- Keeps walls off one propeller of a 25 g toy quadcopter.
- Datum: rotor axis and ground; x points outward, mm.
- Propeller: 39 diameter, tips between z 23.5 and 24.4.
- Mount: a T-rail on the motor pod, z 11 to 14, open at its lower end. It stands on a flat shoulder, 4.2 wide at x 4. Neck 1.6 wide from x 4 to 4.85; head 2.8 wide from x 4.85 to 5.65. The pod is 3.9 in radius; a foot below it has a step of 4.1 radius up to z 7.2, cut flat at x 3.95.
- Load: the craft meets a wall at 1 m/s, anywhere on the outer side. The propeller should keep turning.
- A parent removes and refits it by hand.
- Room: 32 from the axis, 31 above the ground.
- Indoor and garden air, dry to humid.
- 800,000 a year.

The guard has to act as a spring, so it is moulded in PA6. A 91° hoop of 1.5 × 1.7 section reaches 31.3 from the axis, above the blades and 0.7 inside the room. Two struts, 54° apart, carry it; they are 1.6 wide and taper from 3 deep at the elbow. They pass 8.9 outside the blade tips.

The knock sets this reach and depth. With elbows, risers and hoop 5 further in and struts 2.3 deep, at an estimated 0.9 N/mm, 1 m/s would give √(900 × 0.025) = 4.7 N. With the clip's give a strut would touch the blade at about 3 N, and at less in humid air. For the struts as they are I estimate 0.4 N/mm in humid air, clip included, so 1 m/s bends them √(0.025 / 400) = 0.0079 m, or 7.9. That is 1 less than the gap, and the propeller keeps turning.

Two cheeks slide up the T-rail and take the knocks, and the base stops under it. Between them a free latch, 0.7 thick and 4.65 long, hooks 0.5 over the rail's top. Lifting it strains the root 2.4%, which PA6 stands. A window through the base lets the mould form the barb without a slide.

The model, in build123d:

```python
"""Guard."""

import math
from functools import cache
from build123d import *

DRAFT = 1
SEAT_DRAFT = 0.55
LEAD_IN = 0.3
ARM_Z = 11
RAIL_NECK = 1.6
RAIL_HEAD = 2.8
RAIL_TOP = 14
RAIL_ROOT, RAIL_X0, RAIL_X1 = 4, 4.85, 5.65
LATCH_THICKNESS = 0.7
GUARD_BARB = 0.5
BARB_RAMP = 0.9
LATCH_PLAY = 0.25
GUARD_R, GUARD_TOP, GUARD_ARC = 31.3, 27.8, 91  # the radius leaves the struts room to bend short of the blades
HOOP_WIDTH, HOOP_HEIGHT = 1.5, 1.7
HOOP_Z = GUARD_TOP - HOOP_HEIGHT / 2
STRUT_ANGLE, STRUT_WIDTH, STRUT_DEPTH = 27, 1.6, 3  # a strut tapers from this depth at its elbow to the hoop's width
ELBOW_INSIDE_X, ELBOW_OUTSIDE_X, ELBOW_R = 22.9, 25.5, 4.4
GUARD_Z, GUARD_EDGE = ARM_Z - STRUT_DEPTH, 0.4
CLIP_PLAY, CLIP_GRIP = 0.05, 0.04  # a side along the arm, and tight across the rail's head
CLIP_X0, LIP_X, CLIP_BACK = RAIL_ROOT + CLIP_PLAY, RAIL_X0 - CLIP_PLAY, RAIL_X1 + CLIP_PLAY
CLIP_X1, CLIP_WIDTH, CLIP_TOP = CLIP_BACK + LATCH_THICKNESS, 4.7, 14.3
GUARD_LATCH_WIDTH, GUARD_LATCH_ROOT, GUARD_LATCH_RELIEF = 1.7, 9.6, 0.3  # the relief parts the latch's inner corners from the base
GUARD_LATCH_TAPER = 3  # of the latch and the window under its barb, where the mould's halves shut on each other


def lean(height, angle=DRAFT):
    return abs(height) * math.tan(math.radians(angle))


def both_sides(half):
    """A whole outline, anticlockwise, from its +x half."""
    return [*half, *[(-x, y) for x, y in reversed(half)]]


def inset(outline, by):
    """An anticlockwise outline moved inward, with mitred corners."""
    moved = []
    for before, corner, after in zip(outline[-1:] + outline[:-1], outline, outline[1:] + outline[:1]):
        a, b = [(Vector(q) - Vector(p)).normalized() for p, q in ((before, corner), (corner, after))]
        way = Vector(-a.Y - b.Y, a.X + b.X) / (1 + a.dot(b))
        moved.append((corner[0] + by * way.X, corner[1] + by * way.Y))
    return moved


def drafted(outline, z0, z1, angle=DRAFT):
    """The outline at z0, drawn out to z1 and narrowing by the draft angle."""
    with BuildPart() as prism:
        for z, points in ((z0, outline), (z1, inset(outline, lean(z1 - z0, angle)))):
            with BuildSketch(Plane.XY.offset(z)):
                Polygon(*points, align=None)
        loft(ruled=True)
    return prism.part


def slab(profile, width):
    """A plate about the xz plane from (x, z) corners."""
    with BuildPart() as plate:
        with BuildSketch(Plane.XZ):
            Polygon(*profile, align=None)
        extrude(amount=width / 2, both=True)
    return plate.part


@cache
def guard_strut():
    """A strut in the xz plane: a level run, an elbow, and a riser that tapers into the hoop."""
    start, inside_top, outside_top = CLIP_X0 + 1.2, (GUARD_R - HOOP_WIDTH + 0.1, HOOP_Z), (GUARD_R - 0.1, HOOP_Z)
    with BuildPart() as strut:
        with BuildSketch(Plane.XZ):
            with BuildLine():
                FilletPolyline((start, ARM_Z), (ELBOW_INSIDE_X, ARM_Z), inside_top, radius=ELBOW_R)
                FilletPolyline((start, GUARD_Z), (ELBOW_OUTSIDE_X, GUARD_Z), outside_top, radius=ELBOW_R + STRUT_DEPTH)
                Line((start, ARM_Z), (start, GUARD_Z))
                Line(inside_top, outside_top)
            make_face()
        extrude(amount=STRUT_WIDTH / 2, both=True)
        fillet([edge for edge in strut.edges() if edge.length > STRUT_DEPTH + 1], GUARD_EDGE)
    return strut.part


def latch_slab(profile):
    """A plate from (x, z) corners that is as wide as the guard's latch at its root, and narrows upward."""
    half, back = GUARD_LATCH_WIDTH / 2 + lean(GUARD_LATCH_ROOT - GUARD_Z, GUARD_LATCH_TAPER), CLIP_X1 + 1
    with BuildPart() as plate:
        add(slab(profile, CLIP_WIDTH))
        add(drafted([(LIP_X, -half), (back, -half), (back, half), (LIP_X, half)], GUARD_Z, CLIP_TOP + 2, GUARD_LATCH_TAPER), mode=Mode.INTERSECT)
    return plate.part


def barb_window():
    """The opening under the barb of the guard's latch, down through the clip's base."""
    return latch_slab([(LIP_X, GUARD_Z), (CLIP_BACK, GUARD_Z), (CLIP_BACK, RAIL_TOP + LATCH_PLAY), (LIP_X, RAIL_TOP + LATCH_PLAY)])


@cache
def make_guard():
    """A hoop on two struts. The clip's two cheeks slide up the pod's T-rail and carry the knocks. The latch between them hooks over the rail's top:
    it is 4.7 long and bends 0.5. A fingernail lifts it, and the guard slides off."""
    half, slot, gap = CLIP_WIDTH / 2, (RAIL_HEAD - CLIP_GRIP) / 2, RAIL_NECK / 2 + 2 * CLIP_PLAY
    tip, catch, mouth = RAIL_X1 - GUARD_BARB, RAIL_TOP + LATCH_PLAY, CLIP_TOP - LEAD_IN
    with BuildPart() as cheeks:
        add(drafted([(CLIP_X0, -half), (CLIP_X1, -half), (CLIP_X1, half), (CLIP_X0, half)], ARM_Z, CLIP_TOP, SEAT_DRAFT))
        with BuildSketch(Plane.YZ):
            Polygon(*both_sides([(gap, ARM_Z), (gap, mouth), (gap + 0.2, CLIP_TOP)]), align=None)
        extrude(amount=LIP_X, mode=Mode.SUBTRACT)
        with BuildSketch(Plane.YZ.offset(LIP_X)):
            Polygon(*both_sides([(slot, ARM_Z), (slot, mouth), (slot + 0.15, CLIP_TOP)]), align=None)
        extrude(amount=CLIP_X1 - LIP_X, mode=Mode.SUBTRACT)
    with BuildPart() as guard:
        with BuildSketch(Plane.XZ.rotated((0, 0, -GUARD_ARC / 2))):
            with Locations((GUARD_R - HOOP_WIDTH / 2, HOOP_Z)):
                RectangleRounded(HOOP_WIDTH, HOOP_HEIGHT, GUARD_EDGE)
        revolve(axis=Axis.Z, revolution_arc=GUARD_ARC)
        with PolarLocations(0, 2, -STRUT_ANGLE, 4 * STRUT_ANGLE):
            add(guard_strut())
        # base, on which the rail stops, with a pocket for the latch's root
        with BuildSketch(Plane.XY.offset(GUARD_Z)) as base:
            side = [(CLIP_X0, -half - 0.9), (CLIP_X0 + 0.8, -half - 1.3), (CLIP_X1 + 0.7, -half - 0.9)]
            Polygon(*side, *[(x, -y) for x, y in reversed(side)], align=None)
            fillet(base.vertices(), GUARD_EDGE)
        extrude(amount=STRUT_DEPTH)
        with Locations((CLIP_BACK - GUARD_LATCH_RELIEF, 0, GUARD_LATCH_ROOT)):
            Box(3, 2 * slot, ARM_Z - GUARD_LATCH_ROOT, align=(Align.MIN, Align.CENTER, Align.MIN), mode=Mode.SUBTRACT)
        add(barb_window(), mode=Mode.SUBTRACT)
        add(cheeks.part)
        add(latch_slab([(CLIP_BACK, GUARD_LATCH_ROOT), (CLIP_X1, GUARD_LATCH_ROOT), (CLIP_X1 - 0.05, catch + BARB_RAMP), (CLIP_BACK + 0.1, catch + BARB_RAMP), (tip, catch + 0.15), (tip, catch), (CLIP_BACK, catch)]))
    return guard.part


result = make_guard()
```
